- Housing of a self-centring lathe chuck. Datum: spindle axis, front face z = 0, minus toward the spindle.
- Adapter behind: 206 mm spigot, 5 mm deep; three M12 bolts on a 226 mm circle.
- Four jaws, 90° apart, slide radially: 26.96 mm wide, side grooves z -6.98 to -16.02, 16 mm web between them, teeth down to z -25.6.
- Drive ring, 202 mm outside, 108.00 mm bore, z -22.56 to -42.8, turns on the body within 0.03 mm.
- Two pinions, at 135° and 315°, axis z -50: 27.94 mm journal out to radius 125; 12.94 mm pilot, radius 43 to 54.5. An M6 screw's 3.96 mm pin holds each from behind, at radius 109, 13.6 mm aside.
- Rear cover: 203.6 mm, seated at z -62, four M6 screws on 96 mm.
- Ball oiler for the drive ring: 8.04 mm across, 10 mm long, pressed into the rim at 315°, z -25, and sunk 1 mm. Badge: 22 mm across, 0.5 mm thick, glued into the front face at 135°, radius 92.
- Each jaw: 20.5 kN outward at z 38; up to 1,000 N per mm in each side groove.
- 70 mm bar passes through. Chips, cutting fluid.
- The shop's grinding wheel cannot reach deep recesses.
- 2,000 a year.

The jaws set the material. Their load acts 62 mm in front of the drive ring, and the ribs in the slots carry that moment. At 1,000 N per mm, 2.8 mm from a rib's root, the stress is about 210 MPa before the corner's notch effect. For that, grey iron is too weak, so the body is ductile iron, sand cast.

Each slot is 27 mm wide, with ribs 9 mm thick and 19 mm apart, which leaves the jaws 0.04 mm of play. The outside is 250 mm, so 6 mm of wall remains outside the M12 threads, or 2 mm at their mouths, where the rear edge is chamfered.

An open ring cavity, 204 mm across, takes the drive ring from behind. Its hub is 107.97 mm and finish-turned, since a wheel cannot reach it. The first 6 mm below the floor is relieved to 107 mm, so the ring runs only on the turned fit.

Each pinion's two seats, 28 and 13 mm, are bored in one set-up from the rim. They follow the pin holes, which they cut into; a drill would wander if that order were reversed. Faces and guideways are ground.

CAD program (CadQuery, mm):

```python
"""Body."""

from math import cos, radians, sin
import cadquery as cq

HUB_PLAY = 0.03
DOT_D, DOT_T, DOT_PITCH = 3, 0.5, 4  # one to four dots pair each master jaw with its slot
BODY_D, BODY_T, BORE_D = 250, 80, 80
FRONT_CHAMFER, EDGE = 1, 0.5
BACK_CHAMFER = 4
RECESS_D, RECESS_T = 206, 5  # short cylindrical spindle mount, 206 H7
MOUNT_CIRCLE, MOUNT_D, MOUNT_DEPTH = 226, 12, 20  # its three M12 threads
MOUNT_ANGLES = (45, 165, 285)
CAVITY_D, FLOOR_Z = 204, -22.5  # ring cavity round the hub
HUB_FIT, HUB_Z, HUB_CHAMFER = 108, -62, 1  # HUB_FIT is the scroll's bore
HUB_D = HUB_FIT - HUB_PLAY
HUB_RELIEF_D, HUB_RELIEF_W = 107, 6  # at the hub's foot, so that the scroll runs on the turned fit alone
JAW_ANGLES = (0, 90, 180, 270)
SLOT_W, RIB_GAP, TEE_W = 27, 19, 28
RIB_TOP, RIB_BOTTOM, SLOT_Z = -7, -16, -26
DOT_R, MASTER_DOT_Z = 47, -70  # a slot's dots; a dot in the rim marks the pinion with which the jaws are trued
BADGE_R = 92
BADGE_ANGLE = 135
POCKET_D, POCKET_T = 23, 0.6
OILER_D = 8
OILER_Z = -25
OILER_SEAT = 12.5
OIL_WAY = 4
HEEL = 97
PINION_ANGLES = (135, 315)
PINION_Z = -50
JOURNAL_D = 28
PILOT_D = 13
PILOT_SEAT = 42
GROOVE_R = 109
RETAINER_D = 6
RETAINER_Z = -72
RETAINER_ASIDE = 13.6
PIN_D = 4
HEAD_BORE = 9
RETAINER_TAP, PIN_SEAT = 12, 33
COVER_CIRCLE = 96
COVER_TAP = 12
M6 = (6, 10, 6, 5)


def polar(r, angle):
    return r * cos(radians(angle)), r * sin(radians(angle))


def radial(angle, z=PINION_Z):
    """A frame for what enters the rim: z runs outward from the spindle axis, x toward the chuck's face."""
    return cq.Plane(origin=(0, 0, z), xDir=(0, 0, 1), normal=(*polar(1, angle), 0))


def dots(number):
    """Places along a row of dots."""
    return [(k - (number - 1) / 2) * DOT_PITCH for k in range(number)]


r, bore, hub, cavity, recess = BODY_D / 2, BORE_D / 2, HUB_D / 2, CAVITY_D / 2, RECESS_D / 2
relief, relief_z = HUB_RELIEF_D / 2, FLOOR_Z - HUB_RELIEF_W
body = (
    cq.Workplane("XZ")
    .polyline([
        (bore + FRONT_CHAMFER, 0), (bore, -FRONT_CHAMFER),
        (bore, HUB_Z), (hub - HUB_CHAMFER, HUB_Z), (hub, HUB_Z + HUB_CHAMFER),
        (hub, relief_z), (relief, relief_z), (relief, FLOOR_Z),
        (cavity, FLOOR_Z), (cavity, RECESS_T - BODY_T), (recess, RECESS_T - BODY_T),
        (recess, EDGE - BODY_T), (recess + EDGE, -BODY_T),
        (r - BACK_CHAMFER, -BODY_T), (r, BACK_CHAMFER - BODY_T),
        (r, -FRONT_CHAMFER), (r - FRONT_CHAMFER, 0),
    ])
    .close()
    .revolve(360, (0, 0, 0), (0, 1, 0))
)

# Jaw slots with their guide ribs
half = [(TEE_W / 2, SLOT_Z), (TEE_W / 2, RIB_BOTTOM),
        (RIB_GAP / 2, RIB_BOTTOM), (RIB_GAP / 2, RIB_TOP), (SLOT_W / 2, RIB_TOP),
        (SLOT_W / 2, -EDGE), (SLOT_W / 2 + EDGE, 0)]
slot = half + [(-x, z) for x, z in reversed(half)]
for plane in ("YZ", "XZ"):
    body = body.cut(cq.Workplane(plane).polyline(slot).close().extrude(BODY_D, both=True))

body = body.cut(
    cq.Workplane("XY").center(*polar(BADGE_R, BADGE_ANGLE)).circle(POCKET_D / 2).extrude(-POCKET_T)
)
for n, angle in enumerate(JAW_ANGLES, 1):
    body = body.cut(
        cq.Workplane("XY", origin=(0, 0, SLOT_Z))
        .transformed(rotate=(0, 0, angle))
        .pushPoints([(DOT_R, y) for y in dots(n)])
        .circle(DOT_D / 2)
        .extrude(-DOT_T)
    )
body = body.cut(
    cq.Workplane(radial(PINION_ANGLES[1], MASTER_DOT_Z))
    .workplane(offset=r - DOT_T)
    .circle(DOT_D / 2)
    .extrude(2 * DOT_T)
)

# Pinion seats and the holes of their retaining screws
for angle in PINION_ANGLES:
    for diameter, seat in ((JOURNAL_D, HEEL), (PILOT_D, PILOT_SEAT)):
        body = body.cut(
            cq.Workplane(radial(angle)).workplane(offset=seat).circle(diameter / 2).extrude(r)
        )
    for diameter, depth in ((HEAD_BORE, -(BODY_T + RETAINER_Z)), (RETAINER_D, RETAINER_TAP), (PIN_D, PIN_SEAT)):
        body = body.cut(
            cq.Workplane("XY", origin=(0, 0, RETAINER_Z))
            .transformed(rotate=(0, 0, angle))
            .center(GROOVE_R, RETAINER_ASIDE)
            .circle(diameter / 2)
            .extrude(depth)
        )
for diameter, seat in ((OILER_D, r - OILER_SEAT), (OIL_WAY, cavity - 1)):
    body = body.cut(
        cq.Workplane(radial(PINION_ANGLES[1], OILER_Z))
        .workplane(offset=seat)
        .circle(diameter / 2)
        .extrude(r)
    )

# Threads for the spindle adapter and the cover
body = body.cut(
    cq.Workplane("XY", origin=(0, 0, -BODY_T))
    .pushPoints([polar(MOUNT_CIRCLE / 2, a) for a in MOUNT_ANGLES])
    .circle(MOUNT_D / 2)
    .extrude(MOUNT_DEPTH)
)
body = body.cut(
    cq.Workplane("XY", origin=(0, 0, HUB_Z))
    .polarArray(COVER_CIRCLE / 2, 0, 360, len(JAW_ANGLES))
    .circle(M6[0] / 2)
    .extrude(COVER_TAP)
)

result = body
```
